- A battery door under a robotic mower needs sealing against hose jets, IP66.
- Datum: the middle of the battery bay, x along the mower, y across, in mm.
- The opening in the chassis floor reaches x ±33 and y ±68.
- The door is a 3 mm plastic plate with shallow ribs. Spacers hold it exactly 2 mm below the floor.
- The spacers, 8 mm across, stand round its six screws at (±43, 0) and (±27, ±79) or thereabouts.
- A low rib on the door, 67.8 × 138.8 outside, locates the gasket from within.
- The door must not bow between its screws. It is opened only to change the battery.
- 0 to 50 °C, mud and wet grass; 20,000 a year.

Solid rubber squeezed all the way round would bow a thin door that is held at only six points. Closed-cell EPDM sponge seals with far less force and takes up no water.

Sheet 3 mm thick is squeezed to the 2 mm that the spacers leave, by a third. At about 0.1 N/mm² on some 1,900 mm² that makes 190 N, or 32 N a screw. Whether it stands the jets is to be tested.

The opening of 68 × 139 mm slips over the door's rib with 0.1 mm to spare all round. The band is 4.5 mm wide, which keeps it just inside the spacers. Every face is flat and the thickness is that of the sheet, so a steel-rule die cuts the ring in one stroke and no mould is needed. Rounded corners, 3 mm inside and 7.5 mm outside, keep the band's width the same all round.

CAD program (build123d, mm):

```python
"""Door gasket."""

from build123d import *

BAY_X = (31, 95)
BAY_LEDGE_Y = 68
GASKET_T = 3
GASKET, GASKET_W = (BAY_X[0] - 2, BAY_X[1] + 2, -BAY_LEDGE_Y - 1.5, BAY_LEDGE_Y + 1.5), 4.5

w, h = GASKET[1] - GASKET[0], GASKET[3] - GASKET[2]
with BuildPart() as gasket:
    with BuildSketch():
        RectangleRounded(w + 2 * GASKET_W, h + 2 * GASKET_W, 3 + GASKET_W)
        RectangleRounded(w, h, 3, mode=Mode.SUBTRACT)
    extrude(amount=GASKET_T)

result = gasket.part
```
